This is the face half of a reception robot's head. The head turns 45° each way about an upright neck axis. Heights are from the floor, depths ahead of that axis.

It meets the back half in the plane through the axis. Their shared outline is 186 mm wide and runs from 1,282 to 1,500 mm. The back half has a rebate 2 mm deep on its inner edge.

A metal head frame, 152 mm wide, has its front face at depth 40 mm, with four screw holes 71 mm to each side at 1,380 and 1,424 mm; screws come from behind. A smoked window, 2 mm thick, 139 × 160 mm, curved like the face and centred at about 1,390 mm, must sit flush with no visible fixing. A fixed neck, 92 mm across, ends inside the head at 1,307 mm.

Guests may push the face with 35 N. 600 a year.

A flush window, screw bosses and a fitted seam all belong to this one shell. Vacuum forming gives only a skin, so I injection mould it in ABS with a 2.5 mm wall, then paint it.

The window drops into a recess 2 mm deep, with 0.6 to 0.7 mm of gap round it at the face, where the recess's 1° draft has widened it, and is bonded to a 6 mm ledge. Behind the ledge the wall steps inward, so the plastic keeps its thickness there.

Four bosses, 6.5 mm across at their ends, run from the shell back to depth 40 mm and rest on the head frame. Pilot holes 15 mm deep take tapping screws from behind, so no screw shows in the face and a push goes straight into the frame.

A lip 1 mm thick stands 1.8 mm out of the rim and enters the back half's 2 mm rebate, which keeps the seam in line.

The neck opening has a radius of 48 mm, 2 mm clear of the neck. Near the seam its flanks lean 5°, so the mould closes there without scraping.

CAD program (build123d, mm):

```python
"""Head front."""

import math
from bisect import bisect
from functools import cache
from itertools import accumulate
from build123d import *

def sin(a):
    return math.sin(math.radians(a))


def cos(a):
    return math.cos(math.radians(a))


def tan(a):
    return math.tan(math.radians(a))


def grid(w, h, x=0, y=0):
    return [(x + i * w / 2, y + j * h / 2) for j in (-1, 1) for i in (-1, 1)]


WALL = 2.5  # wall of the mouldings
MOULD_DRAFT = 1.5
LIP = 2  # depth of the lip and rebate that locate moulded halves
NECK_R = 46
NECK_TOP = 1307
NECK_GAP, SHUT_OFF = 2, 5  # the head's room round the neck, and the lean at which its mould shuts there
HEIGHT, CHIN_Z, BROW_Z = 1500, 1282, 1412
HEAD = ((CHIN_Z, 88, 110, 84), (1350, 91, 96, 87), (BROW_Z, 93, 89, 88), (HEIGHT, 92, 80, 86))  # rows: height, half width, depth ahead of the seam, depth behind it
FACE_W, FACE_TOP, FACE_LOW, FACE_Z, FACE_FULL, FACE_T, FACE_LEDGE = 140, 1470, 1309, 1398, 2.8, 2, 6
PILOT = 2.3
CARRIER_FRONT = -40
HEAD_BOSSES = grid(142, 44, 0, 1402)
ON = (Align.CENTER, Align.CENTER, Align.MIN)
CUT, KEEP = Mode.SUBTRACT, Mode.INTERSECT
FRONT = Plane.XZ
UPRIGHT = Plane((0, 0, 0), (0, 0, 1), (0, -1, 0))  # stations run up; side 1 is the front


def rounds(points, d, z0, z1, mode=Mode.ADD, on=Plane.XY, draft=0):
    """Round bosses or holes, d across at z0, that widen by the draft toward z1."""
    low, high = (d / 2, d / 2 + abs(z1 - z0) * tan(draft))[::1 if z1 > z0 else -1]
    with Locations(*[on.location * Pos(x, y, min(z0, z1)) for x, y in points]):
        Cone(low, high, abs(z1 - z0), align=ON, mode=mode) if draft else Cylinder(low, abs(z1 - z0), align=ON, mode=mode)


def smooth(rows, column, x):
    """A column's value at station x, on a smooth curve through the rows."""
    def rate(k):
        a, b = rows[max(k - 1, 0)], rows[min(k + 1, len(rows) - 1)]
        return (b[column] - a[column]) / (b[0] - a[0])
    for k, way in ((0, -1), (len(rows) - 1, 1)):
        if way * (x - rows[k][0]) >= 0:
            return rows[k][column] + rate(k) * (x - rows[k][0])
    k = bisect([row[0] for row in rows], x) - 1
    step = rows[k + 1][0] - rows[k][0]
    t = (x - rows[k][0]) / step
    return (1 - t) ** 2 * ((1 + 2 * t) * rows[k][column] + t * step * rate(k)) + t * t * ((3 - 2 * t) * rows[k + 1][column] + (t - 1) * step * rate(k + 1))


class Sculpt:
    """A flowing body along X, parted on the plane z = mid + slope * x. full: 2 is an ellipse, more is squarer. domes: the depth that rounds each end."""

    def __init__(self, rows, full=2, domes=(0, 0), mid=0, slope=0, draft=MOULD_DRAFT, at=Plane.XY, count=30):
        self.rows, self.full, self.domes, self.mid, self.slope, self.draft, self.at, self.count = rows, full, domes, mid, slope, draft, at, count

    def parting(self, x):
        return self.mid + self.slope * x

    def size(self, column, x, inset=0):
        if inset:
            return min(self.size(column, x + inset * sin(a)) - inset * cos(a) for a in range(-90, 91))
        value = smooth(self.rows, column, x)
        for depth, gone in zip(self.domes, (x - self.rows[0][0], self.rows[-1][0] - x)):
            if depth and gone < depth:
                value *= max(1 - (1 - gone / depth) ** self.full, 0) ** (1 / self.full)
        return value

    @cache
    def stations(self, inset):
        """Evenly spaced along the outline, and closer round the tips. A room runs past an open end."""
        first, last = (inset + depth * 0.15 ** self.full / self.full if depth else -bool(inset) for depth in self.domes)
        x0, x1 = self.rows[0][0] + first, self.rows[-1][0] - last
        fine = [x0 + (x1 - x0) * (1 - cos(a)) / 2 for a in range(181)]
        fine = [x for x in fine if min(self.size(2, x, inset), self.size(3, x, inset)) > 0.8]
        line = [(x, self.size(1, x, inset)) for x in fine]
        run = [0, *accumulate(map(math.dist, line, line[1:]))]
        shares = [k / self.count - 0.07 * any(self.domes) * sin(360 * k / self.count) for k in range(self.count + 1)]
        return [smooth(list(zip(run, fine)), 1, share * run[-1]) for share in shares]

    def arch(self, x, side, inset=0, past=0):
        half, high = self.size(1, x, inset), self.size(2 if side > 0 else 3, x, inset)
        points = [Vector(x, math.copysign(half * abs(cos(a)) ** (2 / self.full), cos(a)), side * high * abs(sin(a)) ** (2 / self.full)) for a in range(0, 181, 15)]
        points[0], points[-1] = (Vector(x, way * (half / cos(self.draft) + past * tan(self.draft)), -side * past) for way in (1, -1))
        ways = [Vector(0, -sin(self.draft), way * side * cos(self.draft)) * (points[1] - points[0]).length for way in (1, -1)]
        return Edge.make_spline([p + (0, 0, self.parting(x)) for p in points], ways, parameters=list(range(13)), scale=False)

    @cache
    def half(self, side, inset=0):
        """The solid on one side of the parting; with an inset, the room inside it, which reaches past the parting."""
        arches = [self.arch(x, side, inset, 0.2 * bool(inset)) for x in self.stations(inset)]
        return Solid.make_loft([self.at * Wire([arch, Edge.make_line(arch @ 1, arch @ 0)]) for arch in arches])

    def whole(self, inset=0):
        return Solid.make_loft([self.at * Wire([self.arch(x, side, inset) for side in (1, -1)]) for x in self.stations(inset)])

    def plan(self, inset, z0, z1):
        """The outline at the parting, inset, as a prism from z0 to z1 over the parting."""
        edge = [(x, self.size(1, x)) for x in self.stations(0)]
        edge = [(edge[0][0], 0), *edge, (edge[-1][0], 0), *((x, -y) for x, y in edge[::-1])]
        points = []
        for before, here, after in zip(edge[-1:] + edge, edge, edge[1:] + edge):
            way = ((Vector(after) - Vector(here)).normalized() + (Vector(here) - Vector(before)).normalized()).normalized()
            x, y = here[0] + inset * way.Y, here[1] - inset * way.X
            points.append((x, y, self.parting(x) + z0))
        return Solid.extrude(self.at * Face(Wire([Edge.make_spline(points, periodic=True)])), self.at.z_dir * (z1 - z0))

    def lip(self):
        """Stands on the rim of side 1."""
        return self.plan(WALL / 2, 0.2 - LIP, 0.2) - self.plan(WALL - 0.25, -LIP, 1)

    def rebate(self):
        """Is cut from the rim of side -1."""
        return self.plan(WALL / 2 - 0.15, -LIP, 1)


head = Sculpt(HEAD, 2.4, (BROW_Z - CHIN_Z, HEIGHT - BROW_Z), at=UPRIGHT, count=24)


def face_points(grow):
    """x and z round the rounded square of the face, seen from the front."""
    full = lambda v: math.copysign(abs(v) ** (2 / FACE_FULL), v)
    reach = lambda a: FACE_TOP - FACE_Z if sin(a) > 0 else FACE_Z - FACE_LOW
    return [((FACE_W / 2 + grow) * full(cos(a)), FACE_Z + (reach(a) + grow) * full(sin(a))) for a in range(0, 360, 15)]


def face_outline(grow, y=0):
    return Wire([Edge.make_spline([(x, y, z) for x, z in face_points(grow)], periodic=True)])


def face_prism(grow, draft=0):
    return Solid.make_loft([face_outline(grow + (-y - 55) * tan(draft), y) for y in (-20, -120)], ruled=True)


BOSS_D = 6.5


def ledge_cone():
    """Spreads from the middle of the head, so that the back of the window's ledge ends square to the wall."""
    def depth(x, z):
        return head.size(2, z, WALL) * (1 - abs(x / head.size(1, z, WALL)) ** head.full) ** (1 / head.full)
    rays = [Vector(x, -depth(x, z), z - FACE_Z) / depth(x, z) for x, z in face_points(WALL)]
    return Solid.make_loft([Wire([Edge.make_spline([ray * ahead + (0, 0, FACE_Z) for ray in rays], periodic=True)]) for ahead in (20, 120)], ruled=True)


def neck_opening(low=CHIN_Z - 1):
    """Round, with flanks that run on straight to the seam at the shut-off's lean."""
    r = NECK_R + NECK_GAP
    with BuildPart() as opening:
        with BuildSketch(Plane.XY.offset(low)):
            with BuildLine():
                back, front = [CenterArc((0, 0), r, start + SHUT_OFF, 180 - 2 * SHUT_OFF) for start in (0, 180)]
                Polyline(back @ 1, (-r / cos(SHUT_OFF), 0), front @ 0)
                Polyline(front @ 1, (r / cos(SHUT_OFF), 0), back @ 0)
            make_face()
        extrude(amount=NECK_TOP - low)
    return opening.part


with BuildPart() as shell:
    add(head.half(1))
    add(head.half(1, WALL) - (ledge_cone() - head.half(1, FACE_T + WALL)), mode=CUT)  # the room, less the ledge for the window
    with BuildPart(mode=Mode.PRIVATE) as bosses:
        rounds(HEAD_BOSSES, BOSS_D, -CARRIER_FRONT, 80, on=FRONT, draft=1)
        add(head.half(1, 1), mode=KEEP)
    add(bosses.part)
    add(face_prism(0, 1) - head.half(1, FACE_T + 0.05), mode=CUT)
    add(face_prism(-FACE_LEDGE, -1), mode=CUT)
    add(head.lip())
    rounds(HEAD_BOSSES, PILOT - 0.2, 15 - CARRIER_FRONT, -1 - CARRIER_FRONT, CUT, FRONT, 0.6)
    add(neck_opening(), mode=CUT)

result = shell.part
```
